A thin signal pole stands at the rear edge of a pallet robot and is unscrewed for transport. The part wanted here receives its foot.

- Frame: a 4.76 mm steel plate with a 16.3 mm hole. Heights count from its underside.
- A plastic cover lies on the plate, up to 8.2 mm, with a 17 mm hole. The foot must not press on it.
- Foot: 22 mm in diameter, flat below, with an M12 stud 24 mm long.
- The pole leans back 1.5° from the plate's normal.
- A 3.5 mm lamp lead comes up through the middle from below.
- Load: a 10 N pull at 1.5 m, so 15 N m.
- 150 a year, indoors.

The foot has to tighten against steel although plastic lies in between. So the socket carries a 16 mm spigot up through both holes, ending 8.9 mm above the plate's underside. That is 0.7 mm proud of the cover, which leaves 0.4 mm under the leaning foot's low edge, and the foot seats there.

Below the plate the body is 22 mm across and 18 mm long. Its shoulder gives the weld an edge. As it leans, it touches the underside only at the front, and the weld bridges the gap, which grows to 0.6 mm at the rear. The 0.3 mm play in the plate's hole lets the socket sit at its 1.5° lean.

It is turned from S235 bar, which welds readily to the frame. The M12 thread is cut after welding, so heat and spatter can't spoil it. It runs right through all 27.2 mm, which takes the whole stud and lets the lead in from below.

The spigot is the weakest place. A 16 mm ring round a 12 mm thread has a section modulus of 275 mm³, so 15 N m gives 55 MPa.

The part in CadQuery (millimetres):

```python
"""Pole socket. z = 0 is its lower end; the plate's underside crosses its axis at z = 18.3."""

import cadquery as cq

DECK_T = 3.42
PLATE = 4.76
SKIN = 3.4
DECK_Z = 265
POLE_THREAD = 12
FOOT_D = 22
SOCKET_H, SOCKET_SPIGOT, SOCKET_PROUD = 18, 16, 1  # the foot seats on steel, clear of the cover
RING_TOP = DECK_Z - DECK_T
RING_Z, COVER_TOP = RING_TOP - PLATE, RING_TOP + SKIN

FOOT_Z = COVER_TOP + SOCKET_PROUD
SOCKET_L = FOOT_Z - RING_Z + SOCKET_H
profile = [(POLE_THREAD, 0), (FOOT_D, 0), (FOOT_D, SOCKET_H), (SOCKET_SPIGOT, SOCKET_H), (SOCKET_SPIGOT, SOCKET_L), (POLE_THREAD, SOCKET_L)]

result = (
    cq.Workplane("XZ")
    .polyline([(d / 2, z) for d, z in profile])
    .close()
    .revolve(360, (0, 0), (0, 1))
)
```
